One piece must join the thumb's two gearboxes, so that the first swings the second.

Datum is the swing axis: x along it from the gearbox's middle, z outward, y square to both. The bend axis runs along y at x = 2.2, z = 19.5. Each gearbox has a head 10.2 mm wide and of 7 mm radius round its axis, which must turn freely. Beside the head it widens to 12.4 mm, at a shoulder 6.4 mm from the axis, which the arms' ends must clear as they turn.

On each axis a 4.02 mm axle, 14 mm long, and a 2.5 m6 dowel of the same length turn with your part and may have no play. The dowels are at y = −1.46, z = 5.09 for the swing, and x = 1.83, z = 14.21 for the bend. A link to the thumb's tip pivots on a 2.02 mm stud at x = 1.4, z = 23.7, on the +y side.

The thumb tip can see 49 N sideways, 96 mm beyond the bend axis. 1,000 a year; mass matters.

Each head has to be gripped on both sides, so the part is two yokes back to back, at right angles, milled from 7075. One is cut from the side and the other from front and back, with 1.6 mm inside corners for the cutter.

Both gaps are 10.4 mm, 0.1 mm a side on the heads. The arms end at 7 mm, flush with the axles, and are 1.8 mm thick. The web between the yokes lies from z = 8.5 to 10.8, which leaves 1.5 mm or more to each head.

Sideways load puts 49 × 0.096 = 4.7 N m across arms 12.2 mm apart, or 390 N in each. At the axle's bore 9.7 mm² remain, so the direct stress is 40 MPa.

Axle bores are 4.0 mm and dowel seats 2.48 mm, all press fits with a lead-in. A small lug beyond the bend axis takes the link's stud in a 2.0 mm hole. The arms' ends, of 4.8 and 4.7 mm radius, and the lug, which reaches 6.3 mm from the bend axis, stay inside the gearboxes' shoulders.

The model, in FreeCAD:

```python
"""Thumb carrier. Two yokes at right angles: one on the swing gearbox, one on the bend gearbox."""

import math
import FreeCAD as App
import Part
from FreeCAD import Vector

FINGER_RANGE = 83
SWING_OPEN = 15
SWING_RANGE = 85
BEND_OPEN = 4
CARRIER_LENGTH = 19.5
CARRIER_RISE = 2.2
THUMB_ANCHOR = (-0.8, -4.2)
AXLE_D = 4
DRIVE_PIN_D = 2.5
DRIVE_R = 5.3
STOP_OPEN = -2
STOP_SHUT = FINGER_RANGE + 2
ARM_X, ARM_R = (5.2, 7), 4.8  # the yoke that straddles a gearbox
PRESS = 0.02
LEAD_IN = 0.3
DRIVE_SEAT_D = DRIVE_PIN_D - PRESS
CUTTER_R = 1.6  # usual inside corner of milled pieces
LINK_PIN_D = 2
LUG_R = 2
CARRIER_WEB = (8.5, 10.8)

X, Y, Z = Vector(1, 0, 0), Vector(0, 1, 0), Vector(0, 0, 1)


def belt(across, wheels):
    """The outline of a belt laid anticlockwise round wheels (u, v, r), u along across and v along Z; r = 0 is a corner."""
    def rim(wheel, angle):
        u, v, r = wheel
        return across * (u + r * math.cos(angle)) + Z * (v + r * math.sin(angle))

    outs = []
    for (u0, v0, r0), (u1, v1, r1) in zip(wheels, wheels[1:] + wheels[:1]):
        outs.append(math.atan2(v1 - v0, u1 - u0) - math.acos((r0 - r1) / math.hypot(u1 - u0, v1 - v0)))
    edges = []
    for i, wheel in enumerate(wheels):
        start, end = outs[i - 1], outs[i]
        if wheel[2]:
            middle = start + (end - start) % (2 * math.pi) / 2
            edges.append(Part.Arc(rim(wheel, start), rim(wheel, middle), rim(wheel, end)).toShape())
        edges.append(Part.makeLine(rim(wheel, end), rim(wheels[(i + 1) % len(wheels)], end)))
    return Part.Face(Part.Wire(edges))


def flexed(point, angle):
    """A point (y, z) turned by an angle in degrees, from z toward y."""
    cos, sin = math.cos(math.radians(angle)), math.sin(math.radians(angle))
    return point[0] * cos + point[1] * sin, point[1] * cos - point[0] * sin


SWING_ZERO = (STOP_OPEN + STOP_SHUT - SWING_RANGE) / 2  # the swing's range lies midway between its stops
SWING_PIN, BEND_PIN = flexed((0, DRIVE_R), SWING_ZERO - SWING_OPEN), flexed((0, -DRIVE_R), BEND_OPEN)
CARRIER_STUD = (CARRIER_RISE + THUMB_ANCHOR[0], CARRIER_LENGTH - THUMB_ANCHOR[1])


def led_in(d, half, centre, axis):
    """A bore along an axis with a lead-in at its far face."""
    throat = centre + axis * (half - LEAD_IN)
    bore = Part.makeCylinder(d / 2, 2 * half + 1 - LEAD_IN, centre - axis * (half + 1), axis)
    mouth = Part.makeCone(d / 2, d / 2 + 2 * LEAD_IN, 2 * LEAD_IN, throat, axis)
    return bore.fuse(mouth)


def yoke_bores(centre, pin, axis):
    """The seats of axle and drive pin in a yoke."""
    return [led_in(d, ARM_X[1], centre + at, axis) for at, d in ((Vector(), AXLE_D), (pin, DRIVE_SEAT_D))]


outer, bend = ARM_X[1], (CARRIER_RISE, CARRIER_LENGTH, ARM_R - 0.1)

side = [(0, 0, ARM_R), (outer, CARRIER_WEB[0], 0), (outer, 30, 0), (-outer, 30, 0), (-outer, CARRIER_WEB[0], 0)]
front = [(-outer, -6, 0), (outer, -6, 0), (outer, CARRIER_WEB[1], 0), bend, (*CARRIER_STUD, LUG_R), bend, (-outer, CARRIER_WEB[1], 0)]
carrier = belt(Y, side).translated(X * -outer).extrude(X * (2 * outer))
carrier = carrier.common(belt(X, front).translated(Y * -outer).extrude(Y * (2 * outer)))

# the gap of the swing yoke
gap = Part.makeBox(2 * ARM_X[0], 2 * outer, CARRIER_WEB[0] + 6, Vector(-ARM_X[0], -outer, -6))
corners = [e for e in gap.Edges
           if abs(e.CenterOfMass.z - CARRIER_WEB[0]) < 1e-6 and abs(abs(e.CenterOfMass.x) - ARM_X[0]) < 1e-6]
carrier = carrier.cut(gap.makeFillet(CUTTER_R, corners))

# the gap of the bend yoke
gap = Part.makeBox(2 * outer, 2 * ARM_X[0], 30 - CARRIER_WEB[1], Vector(-outer, -ARM_X[0], CARRIER_WEB[1]))
corners = [e for e in gap.Edges
           if abs(e.CenterOfMass.z - CARRIER_WEB[1]) < 1e-6 and abs(abs(e.CenterOfMass.y) - ARM_X[0]) < 1e-6]
carrier = carrier.cut(gap.makeFillet(CUTTER_R, corners))

for bore in yoke_bores(Vector(), Vector(0, *SWING_PIN), X):
    carrier = carrier.cut(bore)
for bore in yoke_bores(Vector(CARRIER_RISE, 0, CARRIER_LENGTH), Vector(BEND_PIN[0], 0, BEND_PIN[1]), Y):
    carrier = carrier.cut(bore)

# the link pin sits in the +Y arm only
carrier = carrier.cut(Part.makeCylinder(LINK_PIN_D / 2, outer + 1, Vector(CARRIER_STUD[0], 0, CARRIER_STUD[1]), Y))

result = carrier.removeSplitter()
Part.show(result)
```
